- Fixes a watch's thin hour hand to the pipe of the hour wheel, so that the hand stays level.
- Datum: the shoulder on that pipe, heights upward.
- Pipe: 2.62 mm across from 0 to 1.4 mm; the shoulder below is 3.8 mm.
- Hour hand: steel, 0.3 mm thick, hole 3.3 mm, underside to lie at 1.1 mm.
- The dial's hole is 4.2 mm across and its face lies at 0.3 mm. A seconds hand sweeps below 0.8 mm, and the minute hand turns above 1.7 mm.
- Hand and collar come off the pipe together at each service and go back on.
- Loads are slight: the hand's weight and a tool's pull.
- Yearly need: 10,000.

Pressed straight onto the pipe, a 0.3 mm hand would have only 0.3 mm of grip and would tilt. The collar grips the pipe over 1.4 mm, its bore of 2.6 mm pressed on 2.62 mm, and sits on the shoulder, which sets the height.

The body is 3.8 mm across, level with the pipe below, and passes the dial's hole with 0.2 mm all round. At 1.1 mm it steps down to a 3.3 mm neck, and the hand rests on the step. The neck is turned a little long and riveted over the hand into a rim 0.1 mm high and 3.8 mm across. That ends at 1.5 mm, 0.2 mm under the minute hand.

Riveting needs a ductile metal, so it is brass C260, turned and reamed. Edges are broken by only 0.05 mm, to keep the thin rim whole.

The part in CadQuery (millimetres):

```python
"""Hour collar. Riveted into the hour hand, which it keeps square on the hour wheel's pipe.

The shoulder on that pipe, the datum for heights, lies at z = 4.4 here; up is +z.
"""

import cadquery as cq

GAP = 0.05
THIN = 0.3
HOUR_Z = 5.5
HOUR_SEAT = 2.6
PIPE_D = 3.8
COLLAR_Z, COLLAR_NECK = HOUR_Z - 1.1, 3.3
COLLAR = [(0, COLLAR_Z), (PIPE_D, HOUR_Z), (COLLAR_NECK, HOUR_Z + THIN), (PIPE_D, HOUR_Z + THIN + 0.1)]


def shaft(steps, lead):
    """A stepped shaft with both ends chamfered."""
    part = cq.Workplane("XY")
    for (_, low), (diameter, high) in zip(steps, steps[1:]):
        part = part.union(
            cq.Workplane("XY", origin=(0, 0, low)).circle(diameter / 2).extrude(high - low)
        )
    return part.faces("<Z or >Z").edges().chamfer(lead)


result = shaft(COLLAR, GAP).faces(">Z").workplane(origin=(0, 0, 0)).hole(HOUR_SEAT)
```
